- Lid of a small quadcopter's fuselage. It also carries the sensing payload on four columns, and keeps the battery down.
- Datum: floor under the craft's centre; z up, nose toward -y. Sizes in mm.
- Frame rim: z 19.6, 36 wide, y -38.8 to 35, wall 1.
- Four frame catches, 6 wide, at y ±16. They reach in to x ±16.2; their sloping undersides start at z 15.5 there.
- Battery: 27 wide, top at z 23.3; slides in from the rear, over a latch in the frame's deck.
- Frame deck: top at z 13.5, also under the catches.
- Columns: 3.6 across, ends at z 26.9, at (±9.8, ±9), with pilots for 1.4 x 4 screws (head 2.7 across, 1.15 high).
- Camera and light fill the nose up to z 19.4, from x -5.3 to 9.
- Load: 30 g of payload and 25 g of battery, 5.4 N upward in a jolt of 10 g.
- Must come off by hand, and look smooth and glossy. 20 a year.

The lid must hold 5.4 N and still come off by hand, so it snaps on. Four hooks, 6 mm wide and 1 mm thick, overlap the catches by 0.6 mm on matching ramps. With about 7 mm free to bend, the strain is 1.5 x 1 x 0.6 / 7² = 1.8%, which sintered PA12 bears. There is 1.5 mm between hook and battery, so the hooks can give with the battery in.

A 0.8 mm lip drops 1 mm inside the frame with 0.2 mm of play, and is cut away at the nose for the camera and light. Three ribs end 0.15 mm above the battery and hold it down.

Each column stands in a 0.8 mm high collar on a 6 mm boss. The boss takes the screw's head from below, clear of the battery.

The shell is tumbled and lacquered for gloss. Hooks and lip are masked, as lacquer would use up their play.

The part in CadQuery (millimetres):

```python
"""Top cover."""

import math
import cadquery as cq

CORNERS = [(-1, -1), (1, -1), (1, 1), (-1, 1)]  # front left, front right, rear right, rear left, as seen from ahead
UP = (True, True, False)
PLAY = 0.2  # a side, between sintered pieces
THIN = 0.8  # least sintered wall
RAMP = 0.6  # rise of a catch's holding face to its depth: it holds, and lets go under a pull
HALF_W, NOSE_Y, TAIL_Y, NOSE_R, CORNER_R, WALL = 18, -39, 35, 27, 5, 1
RIM_Z = 19.6
SHOULDER_ROWS = [(RIM_Z, 0, 0.2, 0), (21.3, 0.2, 0.7, 0.1), (22.9, 1.3, 2.8, 0.3)]  # the top cover, up to its crease
CROWN_ROWS = [SHOULDER_ROWS[-1], (24.5, 2.7, 9.5, 0.7), (25.7, 6, 20, 2.5)]
COVER_ROOM_ROWS = [(RIM_Z - 0.1, 0, 0, 0), (21, 0.2, 0.5, 0.1), (22.1, 0.9, 2.4, 0.3), (23.6, 2.2, 9, 0.7), (24.7, 5.2, 19, 2.2)]
DECK_Z = 12.5
DECK_T = 1
HOOK_Y, HOOK_W, HOOK_T, CATCH_Z, CATCH = 16, 6, 1, 15, 0.8  # top cover's snaps, which hold down the payload and the flight pack
SCREW_D = 1.4
SCREW_HEAD = 2.7
BELLY_PLAY = 0.3
PACK_W = 27
PACK_H = 9.8
PACK_Z = DECK_Z + DECK_T
PACK_PLAY, PACK_LIFT = 0.3, 0.15  # to each side, and under the top cover's ribs
COLUMN_X = 9.8
COLUMN_Y = 9
COLUMN_D = 3.6
COLLAR_H = 0.8
COLUMNS = [(sx * COLUMN_X, sy * COLUMN_Y) for sx, sy in CORNERS]
CROWN_Z = CROWN_ROWS[-1][0]
COLUMN_Z = CROWN_Z + 1.2  # the columns stand on bosses, which sink their screws' heads in the cover


def plan(z, side, nose, tail):
    """The fuselage's outline at one height."""
    half, front, rear = HALF_W - side, NOSE_Y + nose, TAIL_Y - tail
    cheek = front + NOSE_R - math.sqrt(NOSE_R**2 - half**2)
    outline = (
        cq.Workplane("XY", origin=(0, 0, z))
        .moveTo(-half, cheek)
        .threePointArc((0, front), (half, cheek))
        .lineTo(half, rear)
        .lineTo(-half, rear)
        .close()
        .val()
    )
    return outline.fillet2D(CORNER_R - min(side, 2), outline.Vertices())


def plans(rows, wall=0):
    """Outlines for a loft; with a wall, those of the room inside, which allows for the nose's slope."""
    return [plan(z, side + wall, nose + 1.3 * wall, tail + wall) for z, side, nose, tail in rows]


def slab(outline, height):
    """An outline, extruded upwards."""
    return cq.Workplane(obj=outline).toPending().extrude(height)


hook = HALF_W - WALL - CATCH - PLAY  # x of the hooks' outer faces
inside = (
    slab(plan(RIM_Z, 0.5, 0.8, 0.5), 1)
    .union(slab(plan(RIM_Z - 1, WALL + PLAY, 1.7, WALL + PLAY), 1))
    .cut(slab(plan(RIM_Z - 1, WALL + PLAY + THIN, 1.7 + THIN, WALL + PLAY + THIN), 2))
    # the lip clears the camera and the status light
    .cut(cq.Workplane("XY", origin=(2, NOSE_Y, RIM_Z)).box(16, 12, 3))
    .cut(cq.Workplane("XY", origin=(0, 0, RIM_Z)).rarray(2 * hook, 2 * HOOK_Y, 2, 2).box(4, HOOK_W + 1.4, 3))
)
tip = CATCH_Z + PLAY * RAMP
corners = [(hook - HOOK_T, tip - 1.3), (hook, tip - 1.3), (hook + CATCH, tip - 0.2), (hook + CATCH, tip), (hook, tip + CATCH * RAMP), (hook, 22.7), (hook - HOOK_T, 23.6)]
for sx, sy in CORNERS:
    inside = inside.union(
        cq.Workplane("XZ", origin=(0, sy * HOOK_Y, 0))
        .polyline([(sx * x, z) for x, z in corners])
        .close()
        .extrude(HOOK_W / 2, both=True)
    )
inside = inside.union(  # ribs that keep the pack down on its latch
    cq.Workplane("XY", origin=(0, 7, PACK_Z + PACK_H + PACK_LIFT))
    .rarray(7, 1, 3, 1)
    .box(THIN, 48, 1.8, centered=UP)
)

seats = cq.Workplane("XY", origin=(0, 0, COLUMN_Z)).pushPoints(COLUMNS)
collar = cq.Solid.makeCone(COLUMN_D / 2 + PLAY, COLUMN_D / 2 + 2 * PLAY, COLLAR_H)
part = (
    cq.Workplane(obj=cq.Solid.makeLoft(plans(SHOULDER_ROWS), True))
    .union(cq.Workplane(obj=cq.Solid.makeLoft(plans(CROWN_ROWS))))
    .cut(cq.Workplane(obj=cq.Solid.makeLoft(plans(COVER_ROOM_ROWS, WALL), True)))
    .union(inside)
    # mouth of the battery bay
    .cut(
        cq.Workplane("XY", origin=(0, TAIL_Y, PACK_Z))
        .box(PACK_W + 2 * PACK_PLAY, 10, PACK_H + PACK_LIFT, centered=UP)
    )
    # seats for the columns
    .union(
        cq.Workplane("XY", origin=(0, 0, CROWN_Z))
        .pushPoints(COLUMNS)
        .circle(COLUMN_D / 2 + PLAY + 1)
        .extrude(COLUMN_Z + COLLAR_H - CROWN_Z)
    )
    .cut(seats.eachpoint(lambda loc: collar.moved(loc), True))
    .cut(seats.circle(SCREW_D / 2 + BELLY_PLAY).extrude(-WALL))
    .cut(
        cq.Workplane("XY", origin=(0, 0, COLUMN_Z - WALL))
        .pushPoints(COLUMNS)
        .circle(SCREW_HEAD / 2 + BELLY_PLAY + 0.1)
        .extrude(-(COLUMN_Z - CROWN_Z + 0.1))
    )
)

result = part
```
